The upper blade guide of a meat saw hangs on a post that the user sets to the meat's height. Heights are from the post's foot; the front is the face that is clamped.

- It slides upright in a fixed channel, 38.7 mm wide and 80 mm high, over 138 mm. At its lowest the foot is 161 mm below the channel, and a stop plate on the post's top must then land on the channel's upper edge.
- An M8 bolt with a 13 mm hexagon head, 5.3 mm thick, pulls the front face against the channel at any height.
- A second such bolt, 12 mm up, holds the guide's carrier to the front.
- A blade guard's bracket is screwed to the back with two M4 screws, 14 mm apart and 10 mm up; they enter 8 mm.
- Feeding pushes the guide sideways with 50 N, 170 mm below the channel.
- The head's front wall stands 24 mm behind the front face, from the channel's lower edge upward. Inside the head, the wheel's rim runs 42 mm behind the front face.
- Washed often; 1,200 a year.

Both M8 bolts want a slot along the front, and one of them must work at any height. An extrusion gives that T-slot for nothing, so the post is sawn from a 6063-T6 profile, drilled, tapped and anodised.

The section is 38 × 23.5 mm, 0.35 mm clear of the channel on each side and 0.5 mm clear of the head's wall behind. The T-slot is 13.4 mm wide inside, so a 13 mm bolt head can't turn, with an 8.4 mm mouth. Two round ports in the profile take self-tapping screws for the stop plate. The length is 161 + 80 = 241 mm.

The M4 threads are 9.5 mm deep from the back, and their drill holes end about 2 mm short of the T-slot.

Stiffness is ample: 50 N at 170 mm bends the post by about 0.01 mm.

The part in OpenSCAD (millimetres):

```openscad
// Guide post.

$fn = 96;

POST_W = 38;
POST_D = 23.5;
POST_L = 241;
POST_LIP = 3;
PORT_D = 3.8;
POST_PORT = 13.5;
POST_PORT_Y = 12;
GUARD_SCREW = 7;
GUARD_THREAD = 9.5;
GUARD_FOOT_H = 20;
EPS = 0.01;

function mirrored(half) =
    concat(half, [for (i = [len(half) - 1 : -1 : 0]) [-half[i][0], half[i][1]]]);

PITCH = [[4, 0.7], [5, 0.8], [6, 1], [8, 1.25], [10, 1.5]];

// A blind thread from the origin toward -Y, the post's front, with its tap drill four pitches deeper.
module tapped(d, depth) {
    pitch = lookup(d, PITCH);
    r = (d - pitch) / 2;
    end = -depth - 4 * pitch;
    rotate([-90, 0, 0])
        rotate_extrude()
            polygon([[0, EPS], [d / 2, EPS], [d / 2, -depth], [r, -depth], [r, end], [0, end - 0.36 * r]]);
}

POST_SLOT = mirrored([[6.7, POST_LIP + 5.5], [6.7, POST_LIP], [4.2, POST_LIP], [4.2, 0.6], [9, 0.6], [9, -EPS]]);
POST_PORTS = [[-POST_PORT, POST_PORT_Y], [POST_PORT, POST_PORT_Y]];
GUARD_HOLES = [for (s = [-1, 1]) [s * GUARD_SCREW, GUARD_FOOT_H / 2]];

module profile() {
    difference() {
        offset(r = 1) offset(delta = -1)
            translate([-POST_W / 2, 0]) square([POST_W, POST_D]);
        polygon(POST_SLOT);
        for (port = POST_PORTS)
            translate(port) circle(d = PORT_D);
    }
}

difference() {
    linear_extrude(height = POST_L) profile();
    for (hole = GUARD_HOLES)
        translate([hole[0], POST_D, hole[1]]) tapped(4, GUARD_THREAD);
}
```
